A depth camera looks down on a packing robot's work area from between two upright plates, and this piece holds it there. The plates are 8 mm thick and their facing sides are 100 mm apart. Each has two holes for M4 screws, 18 mm apart, whose line sets the camera's tilt. The camera is 90 x 25 x 25 mm, weighs 72 g and has two M3 threads, 5 mm deep and 45 mm apart, in its back; it sits midway between the plates. It must keep its aim while the robot's arms start and stop. 100 are needed a year.

The load is next to nothing; what matters is that the camera can't turn. Two screws in each end settle that, so the piece can be a plain length of 30 x 10 mm flat bar in 6061, sawn to 100 mm.

Each end has two M4 threads 11 mm deep, 9 mm either side of the middle. In 10 mm of thickness that leaves 3 mm of metal on each side of a thread. A 16 mm screw through the 8 mm plate engages 8 mm, twice its diameter.

Two 3.4 mm holes, 22.5 mm either side of the middle, go through the flat. M3 screws 14 mm long pass through and reach 4 mm into the camera's 5 mm threads. The 30 mm width backs the whole height of the camera. Saw, drill and tap are all it takes, and anodising finishes it with the threads masked.

CAD program (build123d, mm):

```python
"""Camera bar. Between the two upright plates, along z"""

from types import SimpleNamespace as Sizes
from build123d import *

PITCH = {2: 0.4, 2.5: 0.45, 3: 0.5, 4: 0.7, 5: 0.8, 6: 1, 8: 1.25, 10: 1.5}
CLEAR = {2: 2.4, 2.5: 2.9, 3: 3.4, 4: 4.5, 5: 5.5, 6: 6.6, 8: 9, 10: 11}
EDGE = 0.3  # lead-in on turned and bored edges
COLUMN = 100
CAMERA_BAR = (30, 10)
BAR_SCREWS = 9
HEAD_CAMERA_SCREWS = (-22.5, 22.5)
ALONG_Y = Rot(-90, 0, 0)
FLIP = Rot(180, 0, 0)
HOLES = []  # the hole table: each hole as it is drawn


def drill(places, d, deep, sink=0, pitch=0, reamed=False, blind=False):
    """Holes in the piece being built, each going down its place's z; sink is the diameter of a countersink, and a blind one ends in the drill's point."""
    mouth = [(sink + 0.1, 0.05, 0), (d, (d - sink) / 2)] if sink else [(d, 0, 0)]
    hole = turned([(0, mouth[0][1]), *mouth, (d, -deep, 0), (0, -deep - 0.3 * d * blind)])
    add([hole.moved(place) for place in places], mode=Mode.SUBTRACT)
    HOLES.extend(Sizes(place=place, d=d, deep=deep, sink=sink, pitch=pitch, reamed=reamed, blind=blind) for place in places)


def tap(places, d, deep, pitch=0):
    drill(places, d, deep, pitch=pitch or PITCH[d])


def chamfered(steps):
    """A turned outline from corners (diameter, z) that run clockwise, as (r, z) with a lead-in on each outside corner; a third figure is that corner's own lead-in."""
    corners, outline = [Vector(s[0] / 2, s[1]) for s in steps], []
    for k, corner in enumerate(corners):
        back, on = (corners[k - 1] - corner).normalized(), (corners[(k + 1) % len(corners)] - corner).normalized()
        lead = steps[k][2] if len(steps[k]) > 2 else EDGE
        square_outside = back.cross(on).Z > 0.99 and corner.X > 0
        outline += [corner + back * lead, corner + on * lead] if square_outside and lead else [corner]
    return [(round(p.X, 4), round(p.Y, 4)) for p in outline]


def half_section(steps):
    with BuildSketch(Plane.XZ) as sketch:
        Polygon(*chamfered(steps)[::-1], align=None)
    return sketch.sketch


def turned(steps):
    with BuildPart() as part:
        revolve(half_section(steps), Axis.Z)
    return part.part


with BuildPart() as part:
    Box(*CAMERA_BAR, COLUMN)
    tap([end * Pos(way * BAR_SCREWS, 0, COLUMN / 2) for end in (Pos(), FLIP) for way in (-1, 1)], 4, 11)
    drill([Pos(0, CAMERA_BAR[1] / 2, z) * ALONG_Y for z in HEAD_CAMERA_SCREWS], CLEAR[3], CAMERA_BAR[1])

result = part.part
```
